Our robot's head has a face half and a rear half; this is the rear one. It hides cables and a fixed neck post, and carries nothing but itself.

Zero is the middle of the front edge of the post's top, y to the rear, z up. The face ends at y 2.75. Its edge there is about 116 mm wide at z −58 and 162 mm at +22, and closes under a flat crest, 75 mm wide, near z +129. The post's rear face is at y 30, with two M4 threads, 10 mm deep, at z −33 and −22. The neck's cover is an oval of 84 × 90 mm, centred on y 3; it comes up through the head's underside and ends at z −42. On the post lies a plate that carries the face, 120 mm wide and 4.8 mm thick; it reaches back to y 34. A lifting lug behind the neck reaches z −65 and must stay free; the eye for the hoist's shackle is at y 78, z −80.

A loudspeaker sits in each cheek just ahead of the joint, between z −26 and 0. The head should come off from behind with one key. Thirty a year.

This is a light, double-curved shell in a small number, so it is printed in PA12 powder with a 2.5 mm wall and painted. The crest is solid, up to about 10 mm thick. Moulding would need a large tool for thirty pieces.

Its front edge follows the face's outline and stands 0.5 mm from it, an even gap that hides small errors of both prints. From there the shell runs back to a flat at y 60. The underside is closed but for an oval that clears the neck by 2 mm all round. Its lower edge stays above z −63, so the shell clears the lug itself. The flat is there for the hoist: a rounded rear would run back to y 86, 8 mm further than the middle of the eye, and a sling that rises straight from the shackle would bear on it. The flat has the same wall as the rest and leaves 18 mm ahead of the eye's middle. Half the shackle's bow, which is at most 12 mm thick, takes 6 mm of that, and 12 mm remain for the sling.

The only fixing is on the neck post. A boss 12 mm wide runs from the shell's rear to the post, with two 8.4 mm bores for the screw heads and a key. They end 4 mm before the post, so M4 × 10 screws clamp solid nylon. Two screws, one above the other, also keep the shell from tipping.

Three 2.5 mm holes in each side let the sound out.

CAD program (build123d, mm):

```python
"""Helmet. Its z is counted from 618 mm under the post's top; x and y are as in the brief."""

import math
from bisect import bisect
from functools import cache
from itertools import accumulate
from build123d import *

CLEAR = {2: 2.4, 2.5: 2.9, 3: 3.4, 4: 4.5, 5: 5.5, 6: 6.6, 8: 9}
X, Y, Z = Vector(1, 0, 0), Vector(0, 1, 0), Vector(0, 0, 1)
CUT, KEEP = Mode.SUBTRACT, Mode.INTERSECT
FAR = 600


def polar(d, angle):
    return d / 2 * math.cos(math.radians(angle)), d / 2 * math.sin(math.radians(angle))


def both(half):
    """An outline that is symmetric about u = 0, from its right half."""
    return [*half, *((-p[0], *p[1:]) for p in reversed(half) if p[0])]


def across(axis, w):
    return Plane.YZ.offset(w) if axis.X else Plane.XZ.offset(-w) if axis.Y else Plane.XY.offset(w)


def joined(arcs):
    """A face from arcs (start, middle, end) and sharp corners, with lines between them."""
    edges = []
    for arc, following in zip(arcs, arcs[1:] + arcs[:1]):
        if len(arc) == 3:
            edges.append(Edge.make_three_point_arc(*arc))
        if (following[0] - arc[-1]).length > 1e-6:
            edges.append(Edge.make_line(arc[-1], following[0]))
    return Face(Wire(edges))


def outline(points):
    """A polygon through (u, v), or (u, v, radius) for a rounded corner."""
    arcs = []
    for before, here, after in zip(points[-1:] + points[:-1], points, points[1:] + points[:1]):
        p, r = Vector(here[:2]), sum(here[2:])
        a, b = (Vector(before[:2]) - p).normalized(), (Vector(after[:2]) - p).normalized()
        half = math.acos(max(a.dot(b), -1)) / 2
        leg = r / math.tan(half)
        arcs.append([p + a * leg, p + (a + b).normalized() * (r / math.sin(half) - r), p + b * leg] if r else [p])
    return joined(arcs)


def belt(wheels):
    """The outline of a belt laid anticlockwise round circles (u, v, radius); a negative radius is a hollow."""
    normals = [math.atan2(b[1] - a[1], b[0] - a[0]) - math.acos(round((a[2] - b[2]) / math.dist(a[:2], b[:2]), 9))
               for a, b in zip(wheels, wheels[1:] + wheels[:1])]
    arcs = []
    for (u, v, r), start, end in zip(wheels, normals[-1:] + normals[:-1], normals):
        sweep = (end - start) % math.tau - (math.tau if r < 0 else 0)
        turns = (start, start + sweep / 2, start + sweep) if r else (0,)
        arcs.append([Vector(u + r * math.cos(t), v + r * math.sin(t)) for t in turns])
    return joined(arcs)


def rect(u0, u1, v0, v1, r=0):
    return outline([(u0, v0, r), (u1, v0, r), (u1, v1, r), (u0, v1, r)])


def disc(d, at=(0, 0)):
    return Face(Wire.make_circle(d / 2, Plane((*at[:2], 0))))


def slab(axis, sketch, start, end, mode=Mode.ADD):
    """Extrudes one sketch or several along an axis, from start to end."""
    faces = [across(axis, start) * face for face in (sketch if isinstance(sketch, list) else [sketch])]
    return extrude(faces, abs(end - start), dir=axis * math.copysign(1, end - start), mode=mode)


def drill(axis, d, spots, start=-FAR, end=FAR):
    slab(axis, [disc(d, at) for at in spots], start, end, CUT)


def lofted(axis, sections, ruled=False):
    """A solid through (place, sketch) along an axis."""
    return Solid.make_loft([(across(axis, w) * face).outer_wire() for w, face in sections], ruled)


def oval(u0, u1, v0, v1, fullness):
    """A superellipse in a box: fullness 2 is an ellipse, 6 nearly square."""
    shape = lambda c: math.copysign(abs(c) ** (2 / fullness), c) / 2
    fine = [Vector((u0 + u1) / 2 + (u1 - u0) * shape(round(c, 9)), (v0 + v1) / 2 + (v1 - v0) * shape(round(s, 9)))
            for c, s in (polar(2, 90 + k) for k in range(361))]
    run = [0, *accumulate((b - a).length for a, b in zip(fine, fine[1:]))]
    spots = [(bisect(run, s) - 1, s) for s in (run[-1] * k / 24 for k in range(24))]
    points = [fine[i] + (fine[i + 1] - fine[i]) * ((s - run[i]) / (run[i + 1] - run[i])) for i, s in spots]
    return Face(Wire([Edge.make_spline(points, periodic=True, parameters=list(range(25)))]))


def evened(rows, count=18):
    """Rows at even steps, on curves that pass through the given ones and never overshoot them."""
    steps = [math.hypot(b[0] - a[0], max(abs(v - u) for u, v in zip(a[1:], b[1:]))) for a, b in zip(rows, rows[1:])]
    rates = [[(v - u) / h for u, v in zip(a, b)] for a, b, h in zip(rows, rows[1:], steps)]
    mean = lambda p, q: 2 * p * q / (p + q) if p * q > 0 else 0
    slopes = [rates[0], *(list(map(mean, a, b)) for a, b in zip(rates, rates[1:])), rates[-1]]
    starts, out = [0, *accumulate(steps[:-1])], []
    for s in (sum(steps) * i / (count - 1) for i in range(count)):
        k = bisect(starts, s) - 1
        t, h = (s - starts[k]) / steps[k], steps[k]
        out.append([(1 - t) ** 2 * ((1 + 2 * t) * a + t * h * p) + t * t * ((3 - 2 * t) * b + (t - 1) * h * q)
                    for a, b, p, q in zip(rows[k], rows[k + 1], slopes[k], slopes[k + 1])])
    return out


def sculpted(axis, rows, wall=0):
    """A smooth solid through rows of (place, u0, u1, v0, v1, fullness, lean); with a wall, the room inside it.

    lean is the share of the wall that lies along the axis: 0 on upright sides, 1 under a top, -1 over a bottom.
    """
    inner = []
    for w, u0, u1, v0, v1, fullness, lean in evened(rows):
        side = wall * math.sqrt(max(1 - lean * lean, 0.1))
        inner.append((w - wall * lean, oval(u0 + side, u1 - side, v0 + side, v1 - side, fullness)))
    return lofted(axis, inner)


NECK_Y = (0, 30)
NECK_TOP = 618
HELMET_SCREWS = [(0, 585), (0, 596)]
REAR_FLAT = 60  # lets the hoist's sling rise straight from the eye at y 78
HEAD_PLATE = 4.76
FACE_X, FACE_LEDGE, BRACKET_HOLE = 54, (-59, 2), 7.5  # ledges and screw holes of the face, which is cut from the same shell; none is left in this part
FACE_SCREWS = both([(FACE_X, NECK_TOP + HEAD_PLATE + BRACKET_HOLE)])
WALL, SEAM, LEDGE = 2.5, 0.5, 4


def upright(rows):
    """Rows of (z, half width, front, back, fullness, lean) of a body that is the same left and right."""
    return [(z, -half, half, *rest) for z, half, *rest in rows]


NECK = upright([(488, 112, -70, 78, 2.2, 0.8), (512, 76, -54, 62, 2.2, 0.75), (528, 50, -44, 52, 2.2, 0.5),
                (550, 42, -42, 48, 2.2, 0), (580, 42, -42, 48, 2.2, 0)])
HEAD = upright([(528, 46, -112, 34, 2.4, 0), (560, 60, -113, 58, 2.4, 0), (590, 72, -118, 73, 2.4, 0),
                (640, 82, -126, 86, 2.45, 0), (680, 80, -117, 84, 2.5, 0.3), (710, 68, -96, 70, 2.5, 0.65),
                (730, 48, -68, 46, 2.4, 0.85), (741, 16, -32, 6, 2.2, 1)])
CREST = upright([(-99, 30, 690, 712, 3, 0), (-84, 42, 690, 732, 4, 0), (-45, 45, 696, 750, 4, 0), (10, 36, 700, 746, 3.5, 0),
                 (52, 22, 696, 724, 3, 0)])
CHIN = upright([(530, 36, -124, -40, 3, 0), (543, 44, -128, -34, 3, 0), (562, 50, -122, -26, 2.8, 0),
                (579, 55, -120, -20, 2.7, 0)])
JAW, HEAD_SEAM = [(-160, 533), (-60, 541), (30, 562), (120, 566)], 3


def above_jaw(lift=0):
    return outline([*((y, z + lift) for y, z in JAW), (120, 800), (-160, 800)])


@cache
def head_shell():
    with BuildPart() as room:
        add(sculpted(Z, HEAD, WALL))
        slab(X, above_jaw(WALL), -FAR, FAR, KEEP)
        slab(Y, rect(-FAR, FAR, 0, 800), REAR_FLAT - WALL, FAR, CUT)
        top = NECK_TOP + HEAD_PLATE
        front, rear = FACE_LEDGE
        for start, high in ((front, LEDGE), (rear - 11, 12)):
            slab(Z, [rect(*sorted((s * (FACE_X - 6), s * FAR)), start, rear) for s in (-1, 1)], top, top + high, CUT)
        slab(Y, belt([(*at, 6) for at in HELMET_SCREWS]), NECK_Y[1], FAR, CUT)
    with BuildPart() as shell:
        add([sculpted(Z, HEAD), sculpted(Y, CREST), sculpted(Z, CHIN)])
        slab(X, above_jaw(), -FAR, FAR, KEEP)
        slab(Y, rect(-FAR, FAR, 0, 800), REAR_FLAT, FAR, CUT)
        add(room.part, mode=CUT)
        _, x0, x1, y0, y1, fullness, _ = NECK[-1]
        slab(Z, oval(x0 - 2, x1 + 2, y0 - 2, y1 + 2, fullness), 500, 575, CUT)
        drill(Y, 2.3, FACE_SCREWS, rear, rear - 9)
    return shell.part


with BuildPart() as helmet:
    add(head_shell())
    slab(Y, rect(-FAR, FAR, 0, 800), -FAR, HEAD_SEAM + SEAM / 2, CUT)
    drill(X, 2.5, [(HEAD_SEAM + 6, NECK_TOP - z) for z in (8, 14, 20)])  # for the speakers
    drill(Y, CLEAR[4], HELMET_SCREWS)
    drill(Y, 8.4, HELMET_SCREWS, NECK_Y[1] + LEDGE, FAR)

result = helmet.part
```
